The post is the upright member between a turning wrist and a clamp that carries parts of 50 kg. Please take its upper end as datum; there it is welded under a flat plate.

A levelling joint hangs at the bottom. Its two side plates stand 60.3 mm apart and touch the post's sides. A cross bolt goes through them 432.3 mm below the datum, inside a 19.05 mm sleeve that is welded through the post. The joint's top plate lies 459.3 mm below the datum and has to tilt a few degrees. The operator's handle is clamped round the post at 275 mm, with M8 bolts whose centres pass 40 mm from its axis.

Clamp and part weigh about 80 kg. A shove can push 200 N sideways at 866 mm below the datum. It is an indoor machine; 120 a year.

The side plates need flat faces 60.3 mm apart, and the handle must not slip round. A square tube of that size gives both, straight from stock. I use S355 with a 4.76 mm wall, sawn square to 452.3 mm.

That length ends the tube 20 mm below the cross bolt and leaves 7 mm above the joint's top plate, so the joint can tilt.

Strength doesn't decide the wall: 200 N x 866 mm is 173 N m, which on about 16,900 mm³ gives 10 MPa. The wall gives the sleeve and the end plate something solid to be welded to.

The only machining is a 19.1 mm hole across the tube for the sleeve. It goes through both sides in one pass, so that the sleeve lies square to the post.

The model, in build123d:

```python
"""Post, lying along x, which runs down it. x = 0 is the upper face of the 12.7 mm plate it is welded under, so the datum, its upper end, is at x = 12.7."""

from build123d import *

T13 = 12.7
TUBE, TUBE_WALL, TUBE_R = 60.325, 4.76, 8  # square tube: side, wall, outer corner radius
POST_END = 465
TILT_Z = 445
SLEEVE_HOLE = 19.1  # the tilt bolt clamps a sleeve that is welded through the post
CUT = Mode.SUBTRACT
STAND = Rot(90, 0, 0)


def box_section(w, h, wall, r):
    with BuildSketch() as section:
        RectangleRounded(w, h, r)
        RectangleRounded(w - 2 * wall, h - 2 * wall, r - wall, mode=CUT)
    return section.sketch


def square_tube(start, end, wall=TUBE_WALL):
    """Square tube along x."""
    with BuildPart() as tube:
        extrude(Plane.YZ.offset(start) * box_section(TUBE, TUBE, wall, TUBE_R), amount=end - start)
    return tube.part


with BuildPart() as tube:
    add(square_tube(T13, POST_END))
    with Locations(Pos(TILT_Z, 0, 0) * STAND):
        Hole(SLEEVE_HOLE / 2)

result = tube.part
```
